1,500 a year: a lid for the service window in a robot's shoulder. Behind it are an earth screw and a cable clamp that fitters need to reach.

Coordinates are in the plane of the shoulder's machined side face: x forward from the waist axis, z up from the base's underside. The window runs from x = -21 to 23 and z = 206 to 233. M3 threads are at (-28, 207), (29, 207) and (29, 233). The face ends in front at x = 40, and below at z = 199, where the unmachined casting stands 2 mm proud of it. Its rear edge slopes from x = -37 at z = 201 to x = -30 at z = 235. Above, a bore of 96 mm is centred on (0, 295).

The upper arm swings across this face with a gap of 5 mm, and must clear the lid and its screws, whose button heads are 1.65 mm high. The lid stays in sight, next to white painted castings. IP30, indoors.

The gap to the swinging arm comes first. A 2 mm sheet with 1.65 mm heads takes 3.65 mm of the 5 mm and leaves 1.35 mm. With 3 mm sheet only 0.35 mm would be left, too little beside a moving casting.

The outline covers the window with at least 5 mm of overlap and stays inside the shoulder's face. Its rear edge slopes with the casting, and the top ends at z = 239, 8 mm below the bore. The corners have a 5 mm radius, so no sharp point faces a fitter's hand.

Three 3.4 mm holes match the threads. The lid carries no load, so mild steel will do, painted white like the castings beside it. It is laser-cut flat and needs neither bends nor a tool.

The model, in build123d:

```python
"""Shoulder plate, drawn flat: x is the shoulder's x, y is its height z, and the thickness runs outward from the side face at z = 0."""

import math
from build123d import *

CLEARANCE = {2.5: 2.9, 3: 3.4, 4: 4.5, 5: 5.5, 8: 9}
SHOULDER_PLATE = [(-28, 206, 5), (30, 206, 5), (30, 234, 5), (-23, 234, 5)]
SHOULDER_PLATE_SCREWS = [(-28, 207), (29, 207), (29, 233)]
LID_T = 2
Z = Vector(0, 0, 1)


def outline(circles, inset=0):
    """The face inside tangents and arcs that run round the circles."""
    rounds = [(Vector(u, v), r - inset) for u, v, r in circles]
    pairs = list(zip(rounds, rounds[1:] + rounds[:1]))
    normals = [math.atan2((q - p).Y, (q - p).X) - math.acos((r - s) / (q - p).length) for (p, r), (q, s) in pairs]
    touch = lambda p, r, a: p + Vector(math.cos(a), math.sin(a)) * r
    edges = []
    for k, ((p, r), (q, s)) in enumerate(pairs):
        a, b = normals[k - 1], normals[k]
        sweep = (b - a) % math.tau if r > 0 else -((a - b) % math.tau)
        edges += [Edge.make_three_point_arc(touch(p, r, a), touch(p, r, a + sweep / 2), touch(p, r, b)), Edge.make_line(touch(p, r, b), touch(q, s, b))]
    return Face(Wire(edges))


shape = outline(SHOULDER_PLATE)
thickness = LID_T
holes = SHOULDER_PLATE_SCREWS
d = CLEARANCE[3]

with BuildPart() as blank:
    extrude(shape, amount=thickness, dir=Z)
    if holes:
        with Locations(*holes):
            Hole(d / 2)

result = blank.part
```
